This part holds four port modules and a cable bar in a 19-inch rack. Front 482.6 x 43.65 mm, rack holes 465.1 x 31.75 apart, all behind the ears within 450 wide. Datum: middle of the front face.

Modules enter from behind, 107 apart. Each shows a 98.7 x 35.1 face flush with the front and grows to 106.2 x 40.2 behind. Its spring barbs, 9 wide, sit 29.3 either side of its middle, top and bottom, reach 20.6 from the datum and lock 8.15 back. An M2.5 countersunk screw enters each from above, 30.3 right of its middle (seen from the rear) and 14.2 back, and must bond electrically.

The bar's tapped lugs lie 20.2 above and below, 218.5 out, 7.3 back, and pull 90 N each. Its arms start 14.6 back, from 215.3 outward. 5,000 a year.

Modules and bar both need gripping from above and below, so the frame is a channel of 1.5 mm steel, formed in a progressive die and powder coated. Its 21 mm flanges stand 40.65 apart, 0.45 more than a module, and the coat takes about 0.14 of that.

Windows of 99.2 x 35.6 leave 0.25 round each face. The barbs snap into 14 x 3.3 slots whose rear edge lies 0.35 behind the locking face. A third slot between each pair takes no barb.

The windows end 2.5 mm from the flanges, too narrow a land to rest on a brake die, so the flanges are wiped up against a pad. Beyond 212 mm from the middle they are cut back to 14.4, clear of the bar's arms. Reliefs part them from the ears.

The 5.5 mm countersinks sink the screw heads, leave a 0.4 land, and are masked from paint for the bond.

The part in CadQuery (millimetres):

```python
"""Frame."""

import cadquery as cq

PANEL_W, PANEL_H, EAR_R = 482.6, 43.65, 4.5
RACK_X, RACK_Z, RACK_SLOT = 465.1, 31.75, (10, 6.4)
STEEL = 1.5
STEEL_R = 0.8
FLANGE_W, FLANGE_D = 445, 21
NOTCH_X, NOTCH_Y = 212, 14.4  # the flanges are cut back for the arms
RELIEF_W, RELIEF_D = 2.5, 3.2
MODULES, MODULE_PITCH = 4, 107
WINDOW = (99.2, 35.6)
SLOT, SLOT_Y, SLOT_PITCH = (14, 3.3), 6.85, 29.3
LOCK_X, LOCK_Y = 30.3, 14.2
ARM_SCREW_X, ARM_SCREW_Y = 218.5, 7.3
SCREW_SINK = 5.5
SCREW_HOLE = 3.3
SIDES, TURNS = (1, -1), (0, 180)


def row(count, pitch):
    return [(i - (count - 1) / 2) * pitch for i in range(count)]


MODULE_XS = row(MODULES, MODULE_PITCH)

LOCK_SCREWS = [(x + LOCK_X, -LOCK_Y) for x in MODULE_XS]
ARM_SCREWS = [(s * ARM_SCREW_X, -ARM_SCREW_Y) for s in SIDES]

top = PANEL_H / 2

# channel
inside = (
    cq.Workplane("XY", origin=(0, -FLANGE_D, 0))
    .box(FLANGE_W, FLANGE_D - STEEL, PANEL_H - 2 * STEEL, centered=(True, False, True))
    .edges("|X and >Y")
    .fillet(STEEL_R)
)
channel = (
    cq.Workplane("XY", origin=(0, -FLANGE_D, 0))
    .box(FLANGE_W, FLANGE_D, PANEL_H, centered=(True, False, True))
    .edges("|X and >Y")
    .fillet(STEEL_R + STEEL)
    .cut(inside)
)

# ears
ears = (
    cq.Workplane("XZ")
    .rect(PANEL_W, PANEL_H)
    .extrude(STEEL)
    .edges("|Y")
    .fillet(EAR_R)
)
reliefs = (
    cq.Workplane("XZ")
    .pushPoints([(0, s * (top - RELIEF_D / 2)) for s in SIDES])
    .rect(FLANGE_W + 2 * RELIEF_W, RELIEF_D)
    .extrude(STEEL)
)
rack_slots = (
    cq.Workplane("XZ")
    .rarray(RACK_X, RACK_Z, 2, 2)
    .slot2D(*RACK_SLOT)
    .extrude(STEEL)
)
ears = ears.cut(reliefs).cut(rack_slots)

windows = (
    cq.Workplane("XZ")
    .pushPoints([(x, 0) for x in MODULE_XS])
    .rect(*WINDOW)
    .extrude(STEEL)
)

# slots and corner notches
slots = (
    cq.Workplane("XY")
    .pushPoints([(x + dx, -SLOT_Y) for x in MODULE_XS for dx in row(3, SLOT_PITCH)])
    .rect(*SLOT)
    .extrude(top, both=True)
)
notches = (
    cq.Workplane("XY")
    .pushPoints([(s * FLANGE_W / 2, -FLANGE_D) for s in SIDES])
    .rect(FLANGE_W - 2 * NOTCH_X, 2 * (FLANGE_D - NOTCH_Y))
    .extrude(top, both=True)
)

frame = channel.union(ears).cut(windows).cut(slots).cut(notches)

frame = (
    frame.copyWorkplane(cq.Workplane("XY", origin=(0, 0, top)))
    .pushPoints(LOCK_SCREWS)
    .cskHole(SCREW_HOLE, SCREW_SINK, 90, depth=STEEL)
)
for turn in TURNS:
    flange = cq.Workplane("XY").transformed(rotate=(0, turn, 0)).workplane(offset=top)
    frame = (
        frame.copyWorkplane(flange)
        .pushPoints(ARM_SCREWS)
        .cskHole(SCREW_HOLE, SCREW_SINK, 90, depth=STEEL)
    )

result = frame
```
